Each front light of a toy quadcopter needs a visible surround that also holds its lamp, 400,000 a year. With the datum where the lamp's axis meets the body's outer face, in mm, the lamp is a 3.0 round LED with a 3.8 flange 1.0 thick, pushed in from behind, and a fixed rib 4.42 behind the face backs the flange. The surround is laid into a half-round seat of 4.9 diameter in the lower body, whose flat rims lie 0.5 above the axis, 6.8 across and 3.0 deep; the upper body, with a wall about 1 thick and a matching notch, then closes over it, and a hood on its face leaves an oval space of 7.3 x 5.6 in front of the wall. It must not fall out, be pushed in or turn, and no glue or screw is wanted.

Closing the two body halves can do the fastening, so the surround only needs shapes that they trap. It is moulded in PP, which gives a little as the lamp is pressed in.

An oval head of 7.2 x 5.5 mm sits under the hood, wider than the notch, and stops the piece from going inward. Behind it a 4.8 mm neck lies in the seat. Two ears, 6.6 mm across, rest on the seat's flat rims behind the upper wall, so the piece can neither turn nor come out. The gap between head and ears is 1.25 mm, and one slide in the mould forms it.

The socket is 2.96 mm for the 3.0 mm lamp, with a lead-in at the back. The neck is 3.3 mm deep, so the flange behind it ends 0.12 mm from the rib and the lamp cannot work loose. The face is dished round the lamp.

CAD program (build123d, mm):

```python
"""Eye. Origin on the shell's face, z outward, y up."""

from build123d import *

WALL = 1
SEAM = 13.5
EYE_Z = 13
EYE_W = 7.2
EYE_H = 5.5
EYE_T = 0.8
EYE_NECK, EYE_DEPTH, EYE_EARS, EAR_GAP = 4.8, 3.3, 6.6, 1.25
LAMP_D = 3
FROM_TOP = (Align.CENTER, Align.CENTER, Align.MAX)

with BuildPart() as eye:
    with BuildSketch():
        Ellipse(EYE_W / 2, EYE_H / 2)
    extrude(amount=EYE_T)
    Cylinder(EYE_NECK / 2, EYE_DEPTH, align=FROM_TOP)
    with Locations((0, SEAM - EYE_Z, -EAR_GAP)):  # ears lie on the cradle behind the upper shell's wall
        Box(EYE_EARS, WALL, 1.2, align=(Align.CENTER, Align.MIN, Align.MAX))
    with BuildSketch(Plane.XY.offset(EYE_T)):
        Ellipse(EYE_W / 2 - 0.4, EYE_H / 2 - 0.35)
    with BuildSketch(Plane.XY.offset(EYE_T - 0.45)):
        Ellipse(LAMP_D / 2 + 0.3, LAMP_D / 2 + 0.15)
    loft(mode=Mode.SUBTRACT)
    with Locations(Plane((0, 0, -EYE_DEPTH), z_dir=(0, 0, -1))):
        CounterSinkHole(LAMP_D / 2 - 0.02, LAMP_D / 2 + 0.15, 6, 60)  # socket for a 3 mm lamp

result = eye.part
```
